Inside a servo motor's encoder a glass disc turns between an aluminium body and a circuit board. Dust on the disc means lost counts, so the gap round it has to be closed; this ring does that and also sets the board's height.

Take the body's flat face as z = 0. The board's underside is at z 4, and body and board are both 54 mm across. The disc is 42 mm across and turns between z 1.5 and 2.5. Three M2 screws pass from board to body at radius 24 mm, 120° apart, and clamp the ring. Two 2.5 mm dowels cross the gap at radius 24 mm, 80° and 260° from the first screw; they locate the board and must not touch the ring. The place reaches 95 °C. 12,000 a year.

The ring only spaces and shields, since the dowels locate the board. A moulding is accurate enough, and glass-filled PBT keeps its height under the screws at 95 °C.

It is 4 mm high and 54 mm across, flush with its neighbours. The wall is 1.4 mm at the body and thins to about 1.3 mm at the board, from 1° of draft on each side. Its inside stands at radius 25.6 mm, which leaves 0.35 mm outside the dowels; a 2 mm wall would run into them.

Three bosses take the screws' clamping, so the thin wall does not have to. They are 4.8 mm across, merge into the wall, and have 2.2 mm holes. Inward they reach radius 21.6 mm, 0.6 mm from the turning disc; at 6 mm across they would all but touch it. All of it pulls straight out of one mould half.

CAD program (FreeCAD, mm):

```python
"""Dust ring."""

import math
import FreeCAD as App
import Part
from FreeCAD import Vector

MOULD_DRAFT = 1
ENCODER_OD = 54
DUST_RING_H, DUST_RING_WALL, DUST_RING_BOSS, BOARD_SCREW_R = 4, 1.4, 4.8, 24
BOARD_SCREW_HOLE = 2.2


def lean(height, angle):
    """How far a face drafted by that angle moves over a height."""
    return height * math.tan(math.radians(angle))


taper = lean(DUST_RING_H, MOULD_DRAFT)
bore = ENCODER_OD - 2 * DUST_RING_WALL
outside = Part.makeCone(ENCODER_OD / 2, ENCODER_OD / 2 - taper, DUST_RING_H)
inside = Part.makeCone(bore / 2, bore / 2 + taper, DUST_RING_H)
ring = outside.cut(inside)

screw = Vector(BOARD_SCREW_R, 0, 0)
boss = Part.makeCone(DUST_RING_BOSS / 2, DUST_RING_BOSS / 2 - taper, DUST_RING_H, screw)
hole = Part.makeCylinder(BOARD_SCREW_HOLE / 2, DUST_RING_H + 2, screw - Vector(0, 0, 1))
angles = (0, 120, 240)
ring = ring.multiFuse([boss.rotated(Vector(0, 0, 0), Vector(0, 0, 1), a) for a in angles]).removeSplitter()
ring = ring.cut([hole.rotated(Vector(0, 0, 0), Vector(0, 0, 1), a) for a in angles])

result = ring
Part.show(result)
```
